At the outer end of a demolition arm's middle section, two 8 mm side plates form a fork for a 40 mm pivot pin, and they are too thin to bear it. The plates' outer faces are 120 mm apart, each is rounded at 43 mm about the pin and is about 88 mm deep 150 mm further back, and the next section turns between them with 2 mm to spare each side, so any reinforcement goes outside. The pin is made to grip 144 mm over all, its locking plate is held by an M10 screw 65 mm behind the pin, and the joint carries up to 66 kN from a hydraulic cylinder; 120 pieces a year.

Half of 66 kN on 8 × 40 mm would be 103 MPa under a pin that gets hammered by a breaker. Adding 12 mm outside each plate brings it to 33,000 / (20 × 40) = 41 MPa, and 120 + 2 × 12 gives the 144 mm that the pin grips.

The piece is laser-cut from 12 mm S355, the same kind of steel as a welded arm needs. Round the pin its radius is 36 mm, 7 mm less than the side plate's, which leaves a ledge for a fillet weld all round.

Behind the pin it tapers to a 20 mm radius, 150 mm back. The tail gives the weld length and, as it narrows from 72 to 40 mm, lets the added stiffness fade out. It stays 12 mm thick to its round end, so the side plate still meets a step there, but across less than half of its 88 mm depth. It also holds the M10 thread for the locking plate. The pin hole is laser-cut at 36 mm, and line bored to 40 mm through both plates after welding; the model shows it bored.

The model, in FreeCAD:

```python
"""Fork doubler."""

import math
import FreeCAD as App
import Part
from FreeCAD import Vector

PIN, MAIN_PIN = 30, 40
FLAG_TAIL = {PIN: 55, MAIN_PIN: 65}
FLAG_SCREW = {PIN: 8, MAIN_PIN: 10}
SECOND_L = 1680
SECOND_W = 120
FIRST_W = 144
J4 = (SECOND_L, 0, 182)
DOUBLER_L = 150


def polar(r, angle, about=(0, 0)):
    return about[0] + r * math.cos(math.radians(angle)), about[1] + r * math.sin(math.radians(angle))


def contour(*marks):
    """A plate's outline, anticlockwise. (x, y) is a corner, (x, y, -r) a corner blended with r, (x, y, r) an eye that the outline runs round."""
    marks = [(Vector(m[0], m[1], 0), m[2] if len(m) > 2 else 0) for m in marks]
    normals = []
    for (a, ra), (b, rb) in zip(marks, marks[1:] + marks[:1]):
        normals.append(math.atan2((b - a).y, (b - a).x) - math.acos((max(ra, 0) - max(rb, 0)) / (b - a).Length))
    arcs = []
    for k, (centre, r) in enumerate(marks):
        start, turn = normals[k - 1], (normals[k] - normals[k - 1]) % math.tau
        if r < 0:
            turn -= math.tau * (turn > math.pi)
            r = math.copysign(r, turn)
            centre = centre - Vector(math.cos(start + turn / 2), math.sin(start + turn / 2), 0) * (r / math.cos(turn / 2))
        arcs.append([centre + Vector(math.cos(start + f * turn), math.sin(start + f * turn), 0) * r for f in (0, 0.5, 1)])
    edges = []
    for arc, following in zip(arcs, arcs[1:] + arcs[:1]):
        if (arc[0] - arc[2]).Length > 1e-6:
            edges.append(Part.Arc(*arc).toShape())
        edges.append(Part.LineSegment(arc[2], following[0]).toShape())
    return Part.Face(Part.Wire(edges))


def holes(plate, points, d):
    """Round holes through the plate."""
    height = plate.BoundBox.ZMax + 2
    for p in points:
        plate = plate.cut(Part.makeCylinder(d / 2, height, Vector(p[0], p[1], -1)))
    return plate


def pin_holes(plate, places, d):
    """A pin's bore, and the tapped hole for its flag."""
    plate = holes(plate, places, d)
    return holes(plate, [polar(FLAG_TAIL[d], p[2], p) for p in places], FLAG_SCREW[d])


plate = contour((0, 0, 36), (-DOUBLER_L + 20, -4, 20)).extrude(Vector(0, 0, (FIRST_W - SECOND_W) / 2))
plate = pin_holes(plate, [(0, 0, J4[2])], MAIN_PIN)

result = plate
Part.show(result)
```
